- Holds the top corners of two sheet-metal covers where they meet, below the edge band of a cart's deck.
- Datum: the band's lower edge and the seam between the covers.
- Band: 5 mm thick; the tab hangs from its lower edge.
- Covers: 2 mm thick, outer faces flush with the band's, 2 mm apart at the seam.
- One M6 × 10 screw through each cover, 12 mm either side of the seam, 27 mm below the band.
- Behind the covers a spanner can't reach.
- Load: the covers' weight and an occasional kick.
- 500 a year, for a painted frame used indoors.

With no access from behind, the screws need threads in the tab itself. I laser-cut it from 6 mm S235 and tap two M6 holes through it, 24 mm apart. Past the 2 mm cover a 10 mm screw has 8 mm left, so it fills the whole thread.

One plate of 54 × 40 mm serves both covers. It leaves 15 mm from each hole's centre to the side edge; two separate tabs with that margin would overlap. The holes sit 27 mm below the top edge, which is welded to the band, so the threads stay away from the weld's heat. Below them 13 mm remains.

The tab is welded with its front 2 mm behind the band's face, which brings the covers flush. It is flat, with no bends.

CAD program (OpenSCAD, mm):

```openscad
// Seam tab. The origin is the plate's middle, with y up: the band's lower edge is at y = 20, the seam at x = 0.

$fn = 96;

SIDES = [-1, 1];  // left, right
BAND_Z = 365;
SCREW_TOP = 338;
SCREW_SEAM = 12;
TAB_T = 6;
TAB_W = 30;
TAB_H = 40;
SEAM_TAPS = [for (s = SIDES) [s * SCREW_SEAM, SCREW_TOP - BAND_Z + TAB_H / 2]];
size = [TAB_W + 2 * SCREW_SEAM, TAB_H];
d = 6;

linear_extrude(height = TAB_T, center = true)
    difference() {
        square(size, center = true);
        for (p = SEAM_TAPS)
            translate(p) circle(d = d);
    }
```
